A pallet stacker may be driven by hand only while its handle is tilted between 40° and 70° from upright. Design the part on the handle that tells a switch so.

The datum is the tilt axis. The handle has a steel hub there, 28 mm in diameter, which turns with it. The inductive switch is fixed straight below the axis, with its face 28 mm down. It sees steel up to 2 mm away and responds about 5° before an edge arrives over its middle. Its head is 9 mm wide along the axis. The floor of the handle's mount is 39 mm below the axis.

Outside the driving angles the switch must see nothing, with a good margin, since a false signal would let the truck move. The part carries no load but must never slip on the hub. One per truck, 150 a year.

The part is a flat ring with one lobe, laser-cut from 4 mm S235, which an inductive switch sees well. It is welded to the hub, so it can't slip as a clamped cam could.

The lobe's radius is 27 mm, which passes the switch at 1 mm, half its range. Everywhere else the ring has a radius of only 19 mm and stays 9 mm away, more than four times the range, so there is no signal to misread.

The switch answers 5° before an edge, so the lobe is shorter than the driving range. It covers 45° to 65° of tilt, and the signal then lasts from 40° to 70°. The lobe sits on the ring so that this stretch comes to the bottom as the handle is lowered.

The hole is 28.3 mm, an easy fit on the hub. The angle must be held by a jig while welding, since the weld fixes it for good.

CAD program (build123d, mm):

```python
"""Tiller cam, drawn for the upright handle: the tilt axis is z, and the switch lies toward -y.
Lowering the handle turns the cam anticlockwise, which brings its lobe to the switch in the driving angles."""

import math
from build123d import *

def polar(radius, angle, about=(0, 0)):
    return (about[0] + radius * math.cos(math.radians(angle)), about[1] + radius * math.sin(math.radians(angle)))


HUB_D = 28
DRIVE_TILT = (40, 70)  # under hand control the truck drives only between these angles
CAM_T = 4
CAM_R = 27
SWITCH_LAP = 5
CAM_LOBE = (DRIVE_TILT[0] + SWITCH_LAP, DRIVE_TILT[1] - SWITCH_LAP)


def outline(*corners, mode=Mode.ADD):
    """A closed outline in the open sketch; a corner's third number is its radius."""
    face = Face(Wire.make_polygon([corner[:2] for corner in corners]))
    for x, y, radius in (corner for corner in corners if len(corner) > 2):
        face = face.fillet_2d(radius, [face.vertices().sort_by_distance((x, y, 0))[0]])
    add(face if face.normal_at().Z > 0 else -face, mode=mode)


def holes(places, diameter):
    with Locations(*places):
        Circle(diameter / 2, mode=Mode.SUBTRACT)


with BuildPart() as cam:
    with BuildSketch():
        outline((0, 0), *(polar(2 * CAM_R, 270 - tilt) for tilt in CAM_LOBE))
        Circle(CAM_R, mode=Mode.INTERSECT)
        Circle(HUB_D / 2 + 5)
        holes([(0, 0)], HUB_D + 0.3)
    extrude(amount=CAM_T)

result = cam.part
```
